- A 7.8 kg battery slides into a channel under a vehicle's deck and onto a plug. Something has to end its travel before it hits the plug's body.
- Datum: the deck's underside, centre line.
- Battery: 142 mm wide, its front from 5 to 85 mm below the deck. The front has a notch 42 mm wide in the middle, open at the top and 28 mm deep below the deck.
- Channel: 146 mm wide inside. The deck is 6 mm steel.
- Load: a careless shove, taken as 400 N.
- It stays for the vehicle's life and can't be reached later.
- 50 a year.

A plain plate hanging across the channel is enough. It is laser-cut from 6 mm S235, like the deck, and welded to it, since nobody can reach a screw there later.

It is 120 mm wide, so it meets the battery on both sides of the 42 mm notch and leaves 13 mm to each channel wall. It hangs down 46 mm and overlaps the battery's front by 41 mm, which includes a band below the notch.

A shove of 400 N at the very bottom edge bends it at the weld with 400 × 46 / 720 = 26 MPa, low for mild steel. The corners are rounded at 3 mm.

CAD program (FreeCAD, mm):

```python
"""Battery stop, drawn flat about its middle: x runs across the vehicle, y up, z forward.
The deck's underside is at y = 23, and the battery meets the face z = 0."""

import FreeCAD as App
import Part
from FreeCAD import Vector

BATTERY_STOP = (120, 46, 6)

length, width, thickness = BATTERY_STOP
radius = 3

block = Part.makeBox(length, width, thickness, Vector(-length / 2, -width / 2, 0))
corners = [e for e in block.Edges if abs(e.CenterOfMass.z - thickness / 2) < 1e-6]
result = block.makeFillet(radius, corners)
Part.show(result)
```
